Small, fast pinion for a servo's gear train, 100,000 a year. It spins at 4,100 rpm on a fixed, hardened 1.5 mm pin, in grease, with 3.2 mm of length between the pin's boss and the next gear.

At its lower end it carries an aluminium wheel, 1.0 thick with a 3.4 mm bore, which must be fixed to it. From 1.6 to 2.7 above that end it drives a brass wheel of 50 teeth, module 0.3, profile shift −0.2, at 9.2 mm. The ratio is 50:11. Force on these teeth is 9 N when the motor stalls.

Whatever joins the wheel to the pinion must not make it drag on the pin.

At 9 N, brass is strong enough, and it is easily turned and hobbed at this size. Eleven teeth would be undercut by the hob, so a profile shift of +0.35 thickens their roots.

The lower 1.0 mm is turned down through the teeth to 3.46 mm and pressed into the wheel's 3.4 mm bore, where the stumps bite into the aluminium. That press squeezes the stub, and a soft brass bore would close onto the pin. So the bore is opened to 1.7 mm for the first 1.3 mm, slightly beyond the wheel. The pinion runs on the remaining 1.7 mm, reamed to 1.52 mm, right under the working teeth.

The total length is 3.0 mm, which leaves 0.2 mm of end room on the pin. About 0.6 mm of brass remains between the running bore and the tooth roots.

The part in build123d (millimetres):

```python
"""Gear 1 pinion."""

import math
from collections import namedtuple
from build123d import *

LEAD = 0.2
Gear = namedtuple("Gear", "module teeth shift backlash")
PRESSURE_ANGLE = 20
FAST_BACKLASH = 0.02
PINION_1 = Gear(0.3, 11, 0.35, FAST_BACKLASH)
BREAK = 0.1
PRESS = 0.06
FAST_BORE = 1.52
STUB_RELIEF_D, STUB_RELIEF_L = 1.7, 1.3  # the wheel squeezes gear 1's brass stub, so its bore stands clear of the pin there
WHEEL_1_H = 1
WHEEL_1_BORE = 3.4
PINION_1_L = 3


def half_section(points):
    """The section of a round piece, as (radius, z) points, ready to revolve about z."""
    with BuildSketch(Plane.XZ) as section:
        with BuildLine():
            Polyline(*points, close=True)
        make_face()
    return section.sketch


def socket(diameter, mouth, floor, lead=LEAD):
    """A round hole from mouth to floor along z, with a lead-in chamfer, to be cut away."""
    r, way = diameter / 2, math.copysign(1, floor - mouth)
    with BuildPart() as hole:
        revolve(half_section([(0, mouth), (r + lead, mouth), (r, mouth + way * lead), (r, floor), (0, floor)]), Axis.Z)
    return hole.part


def tip_r(gear):
    return gear.module * (gear.teeth / 2 + gear.shift + 1)


def root_r(gear):
    return gear.module * (gear.teeth / 2 + gear.shift - 1.25)


def tooth_gaps(gear):
    """The involute gaps of a spur gear that has a tooth on +x."""
    angle, pitch_r = math.radians(PRESSURE_ANGLE), gear.module * gear.teeth / 2
    base_r, outer = pitch_r * math.cos(angle), tip_r(gear) + 0.05 * gear.module
    gap = gear.module * (math.pi / 2 - 2 * gear.shift * math.tan(angle)) + gear.backlash

    def flank(r, side):
        roll = math.acos(min(base_r / r, 1))
        half = gap / (2 * pitch_r) + (math.tan(roll) - roll) - (math.tan(angle) - angle)
        return r * math.cos(half), side * r * math.sin(half)

    foot = max(base_r, root_r(gear))
    with BuildSketch() as one:
        with BuildLine():
            for side in (-1, 1):
                ThreePointArc(flank(foot, side), flank(0.6 * foot + 0.4 * outer, side), flank(outer, side))
                if foot > root_r(gear):
                    Line(flank(root_r(gear), side), flank(foot, side))
            Line(flank(root_r(gear), -1), flank(root_r(gear), 1))
            Polyline(flank(outer, -1), (outer + gear.module, 0), flank(outer, 1))
        make_face()
    with BuildSketch() as gaps:
        with PolarLocations(0, gear.teeth, start_angle=180 / gear.teeth):
            add(one.sketch)
    return gaps.sketch


def pinion_profile(gear, length, wheel_bore, wheel_thick):
    """A pinion's outside, from the end that is turned down through its teeth to bite into the wheel."""
    stub, tip = (wheel_bore + PRESS) / 2, tip_r(gear)
    return [(stub - BREAK, 0), (stub, BREAK), (stub, wheel_thick), (tip, wheel_thick), (tip, length)]


def stub_pinion(gear, length, bore, wheel_bore, wheel_thick):
    with BuildPart() as pinion:
        revolve(half_section([(0, 0), *pinion_profile(gear, length, wheel_bore, wheel_thick), (0, length)]), Axis.Z)
        add(socket(bore, 0, length, BREAK), mode=Mode.SUBTRACT)
        extrude(tooth_gaps(gear), length, mode=Mode.SUBTRACT)
    return pinion.part


with BuildPart() as pinion:
    add(stub_pinion(PINION_1, PINION_1_L, FAST_BORE, WHEEL_1_BORE, WHEEL_1_H))
    add(socket(STUB_RELIEF_D, 0, STUB_RELIEF_L, BREAK), mode=Mode.SUBTRACT)

result = pinion.part
```
